This piece joins a gas valve's body to its air drive and forms the air cylinder. From its lower rim: the body's M34 x 1 neck reaches up to 5.8 mm, and a Ø26 bonnet top at 8 mm must be pressed down with 10 kN by a spanner torque of 40 N·m, repeated at overhauls. The piston's Ø7.85 lower stem has its tip at 6.5 mm and an O-ring centred at 9.3 mm; its Ø14 foot starts at 13.1 mm and its Ø47.8 rim spans 16.3 to 21.9 mm, with an O-ring at mid-height. It moves up 1.2 mm on air of up to 0.6 MPa, which comes through the piston itself and out below its rim. The rings suit bores of Ø8 and Ø48. A Ø55 cap sits at 10 mm, with a Ø52.5 x 2.5 recess and M52 x 1 thread above, and pulls up with about 1,060 N. Leakage around the bonnet must be detectable from outside. 5,000 a year.

A union thread that carries 10 kN and is reopened at overhauls calls for steel, so the base is 304, turned in two chuckings. Stainless galls on the body's 316L neck, so thread and ceiling take anti-seize at every closing; at its friction of about 0.13, 40 N·m gives the 10 kN. Cylinder, stem bore, register and cap thread share the first chucking, which keeps the piston in line.

The ceiling at 8 mm bears on the bonnet, 2.2 mm above the neck's end, so the base never bottoms on the neck. The floor is 4.5 mm thick and its top lies 0.56 mm below the piston's foot, which rests on it only while the drive is off the valve. Cones of 20° ease both O-rings into their bores.

The cap centres on a Ø52.44 x 2 mm register and seats on a Ø55 flange. The thinnest cylinder wall under pressure, 1.3 mm at the thread relief, sees 0.6 × 48 / 2.6 ≈ 11 MPa.

Two flats, 41 mm apart on a Ø51 grip, take the spanner. A Ø1.5 hole from the relief under the ceiling serves as leak-test port.

The model, in CadQuery:

```python
"""Base."""

from math import radians, tan
import cadquery as cq

EDGE, SMALL_EDGE = 0.3, 0.2  # edge breaks
THREAD_LEAD = 0.7
RELIEF_W, RELIEF_OVER = 2, 0.3  # behind the threads
SEAL_LEAD = 20  # degrees, where an O-ring enters a bore
VENT_D = 1.5
NECK_D = 34
COLLAR_D = 39.5
COLLAR_H = 2
GRIP_D, GRIP_Z, GRIP_AF, FLAT_TOP = 51, 3, 41, 8
FLANGE_Z, FLANGE_R, SEAM_Z = 8.5, 1.2, 10
SPIGOT_D, BASE_H = 52, 25  # M52 x 1
REGISTER_D, REGISTER_H, REGISTER_PLAY = 52.5, 2, 0.06  # centres the cap
CEILING_Z, FLOOR_Z, CYLINDER_D, CYLINDER_LEAD, STEM_D, STEM_LEAD = 8, 12.5, 48, 1.8, 8, 1.2
CAP_D = 55


def slope(degrees):
    return tan(radians(degrees))


SPIGOT_RELIEF_D, SPIGOT_RELIEF_Z = SPIGOT_D - 2 * THREAD_LEAD, SEAM_Z + REGISTER_H
SPIGOT_Z, PILOT_D = SPIGOT_RELIEF_Z + RELIEF_W, REGISTER_D - REGISTER_PLAY


def disc(d, z0, z1):
    """A round boss or bore on the z axis."""
    return cq.Workplane("XY", origin=(0, 0, z0)).circle(d / 2).extrude(z1 - z0)


def turned(*corners):
    """A section of (diameter, z) corners, revolved about the z axis."""
    points = [(d / 2, z) for d, z in corners]
    return cq.Workplane("XZ").polyline(points).close().revolve(360, (0, 0, 0), (0, 1, 0))


def lead_in(d, mouth, bottom):
    """The cone that eases an O-ring into a bore."""
    return turned((0, mouth), (d + 2 * abs(mouth - bottom) * slope(SEAL_LEAD), mouth), (d, bottom), (0, bottom))


def vent(z, d=VENT_D):
    """A hole from the axis out through the back."""
    return cq.Workplane("XZ", origin=(0, 0, z)).circle(d / 2).extrude(-CAP_D)


def rims(*places):
    """Picks the round edges at these (diameter, z)."""
    return lambda edge: edge.geomType() == "CIRCLE" and any(
        abs(2 * edge.radius() - d) + abs(edge.Center().z - z) < 1e-3 for d, z in places)


base = (
    turned((0, 0), (COLLAR_D, 0), (COLLAR_D, COLLAR_H), (GRIP_D, GRIP_Z), (GRIP_D, FLANGE_Z), (CAP_D, FLANGE_Z), (CAP_D, SEAM_Z),
           (PILOT_D, SEAM_Z), (PILOT_D, SPIGOT_RELIEF_Z), (SPIGOT_RELIEF_D, SPIGOT_RELIEF_Z), (SPIGOT_RELIEF_D, SPIGOT_Z),
           (SPIGOT_D, SPIGOT_Z), (SPIGOT_D, BASE_H), (0, BASE_H))
    .edges().filter(rims((CAP_D, FLANGE_Z))).fillet(FLANGE_R)
    .edges().filter(rims((COLLAR_D, 0), (GRIP_D, GRIP_Z))).chamfer(EDGE)
    .edges().filter(rims((PILOT_D, SPIGOT_RELIEF_Z))).chamfer(SMALL_EDGE)
    .edges().filter(rims((SPIGOT_D, BASE_H))).chamfer(THREAD_LEAD)
)

# Union thread for the neck; its ceiling presses the bonnet down
base = base.cut(disc(NECK_D, 0, CEILING_Z)).cut(disc(NECK_D + RELIEF_OVER, CEILING_Z - RELIEF_W, CEILING_Z))

# Cylinder and stem guide
base = (
    base.cut(disc(CYLINDER_D, FLOOR_Z, BASE_H))
    .cut(lead_in(CYLINDER_D, BASE_H, BASE_H - CYLINDER_LEAD))
    .cut(disc(STEM_D, CEILING_Z, FLOOR_Z))
    .cut(lead_in(STEM_D, FLOOR_Z, FLOOR_Z - STEM_LEAD))
)

# Wrench flats, and the leak-test port
flats = (
    cq.Workplane("XY")
    .rarray(1, (CAP_D + GRIP_AF) / 2, 1, 2)
    .rect(CAP_D, (CAP_D - GRIP_AF) / 2)
    .extrude(FLAT_TOP)
)
base = base.cut(flats).cut(vent(CEILING_Z - RELIEF_W / 2))

result = base
```
